Two air-driven racks turn an aluminium table through this pinion. Depths are from the table's upper face.

1. The table is 12.7 mm thick. The pinion fixes in an opening through it, made to suit, and ends flush with its upper face.
2. The racks lie on opposite sides, centred at depth 28.7 and about 9.6 mm wide at the tooth tips. Their teeth have a 3.14 mm pitch and 20 degree flanks; their middle line is 10.6 mm from the pinion's axis.
3. The rack must move 0.1745 mm for each degree.
4. Below the table there is a round pocket, 24.2 mm across, with its floor at depth 34.3. It has no room for a lower bearing.
5. Each rack pushes with up to 242 N. At the end of a swing both push the same way, 485 N in all.
6. The pinion is lowered into mesh from above. It runs in grease.
7. Yearly need: 1,200.

A stroke of 0.1745 mm a degree means a pitch radius of 10 mm, so module 1 gives 20 teeth. The racks' middle line is 0.6 mm further out, which sets a profile shift of 0.6. The teeth are 1.97 mm thick at the pitch circle and 23.2 mm over the tips, 0.5 mm clear of the pocket.

They run the whole 33.9 mm length, so one hobbing makes both the gear and the spline that holds it in the table. The upper end is ground to 22.8 mm over the tips for the press fit and has a slim lead-in. The step between the two sizes is level with the table's underside.

With no lower bearing the pinion hangs from the table. 485 N at 16 mm bends the 18.7 mm root section by about 12 MPa. 16MnCr5, case hardened, gives the flanks a hard skin over a tough core. A 1.4 mm chamfer below helps the teeth into mesh.

The part in FreeCAD (millimetres):

```python
"""Pinion: its lower end on z = 0, its upper end, flush with the table's upper face, at z = 33.9. POCKET_Z, PINION_Z, TABLE_Z and TABLE_TOP are heights above the housing's base."""

import math
import FreeCAD as App
import Part
from FreeCAD import Vector

POCKET_Z = 9.1
TEETH, PRESSURE_ANGLE = 20, 20
MODULE, SHIFT = 1, 0.6
BACKLASH = 0.04  # off the pinion's teeth, and again off the rack's
PITCH_R = MODULE * TEETH / 2
TIP_R, ROOT_R = PITCH_R + (SHIFT + 1) * MODULE, PITCH_R + (SHIFT - 1.25) * MODULE
TOOTH_PITCH = math.pi * MODULE
SPLINE_D = 22.8
PINION_Z = POCKET_Z + 0.4
TABLE_T = 12.7
TABLE_TOP = 43.4
TABLE_Z = TABLE_TOP - TABLE_T
DOWEL_ANGLE = 45


def polar(r, degrees):
    return Vector(r * math.cos(math.radians(degrees)), r * math.sin(math.radians(degrees)), 0)


def turned(points):
    """A solid of revolution about Z from (radius, z) corners."""
    corners = [Vector(r, 0, z) for r, z in points]
    half = Part.Face(Part.makePolygon(corners + corners[:1]))
    return half.revolve(Vector(0, 0, 0), Vector(0, 0, 1), 360)


BASE_R = PITCH_R * math.cos(math.radians(PRESSURE_ANGLE))
FILLET_R = ROOT_R + 0.3 * MODULE
FIRST_TOOTH = DOWEL_ANGLE  # a tooth points at each of the two dowel holes in the table's upper face


def flank(tip_r, tight=0, count=6):
    """Points (radius, degrees off the tooth's middle) of the involute, from the root fillet to tip_r; tight comes off the flank."""
    def involute(r):
        roll = math.sqrt(max(r * r / BASE_R ** 2 - 1, 0))
        return roll - math.atan(roll)
    thickness = TOOTH_PITCH / 2 + 2 * SHIFT * MODULE * math.tan(math.radians(PRESSURE_ANGLE)) - BACKLASH - 2 * tight
    half = thickness / 2 / PITCH_R + involute(PITCH_R)
    radii = [FILLET_R + (tip_r - FILLET_R) * k / (count - 1) for k in range(count)]
    return [(r, math.degrees(half - involute(r))) for r in radii]


def spline(points):
    curve = Part.BSplineCurve()
    curve.interpolate(points)
    return curve.toShape()


def gear_outline(tip_r, tight=0):
    side, step = flank(tip_r, tight), 360 / TEETH
    edges = []
    for k in range(TEETH):
        at = FIRST_TOOTH + k * step
        edges += [
            spline([polar(r, at - a) for r, a in side]),
            Part.Arc(polar(tip_r, at - side[-1][1]), polar(tip_r, at), polar(tip_r, at + side[-1][1])).toShape(),
            spline([polar(r, at + a) for r, a in side[::-1]]),
            Part.Arc(polar(FILLET_R, at + side[0][1]), polar(ROOT_R, at + step / 2), polar(FILLET_R, at + step - side[0][1])).toShape(),
        ]
    return Part.Face(Part.Wire(edges))


PINION_L, PINION_SHOULDER = TABLE_TOP - PINION_Z, TABLE_Z - PINION_Z
PINION_LEAD, SPLINE_LEAD, SPLINE_LEAD_L = 1.4, 0.2, 0.8

pinion = gear_outline(TIP_R + 0.1).extrude(Vector(0, 0, PINION_L))
# The blank: a lead-in for the racks below; above, tips ground to fit the table, with a long lead-in
pinion = pinion.common(turned([(0, 0), (TIP_R - PINION_LEAD, 0), (TIP_R, PINION_LEAD), (TIP_R, PINION_SHOULDER), (SPLINE_D / 2, PINION_SHOULDER),
                               (SPLINE_D / 2, PINION_L - SPLINE_LEAD_L), (SPLINE_D / 2 - SPLINE_LEAD, PINION_L), (0, PINION_L)]))

result = pinion
Part.show(result)
```
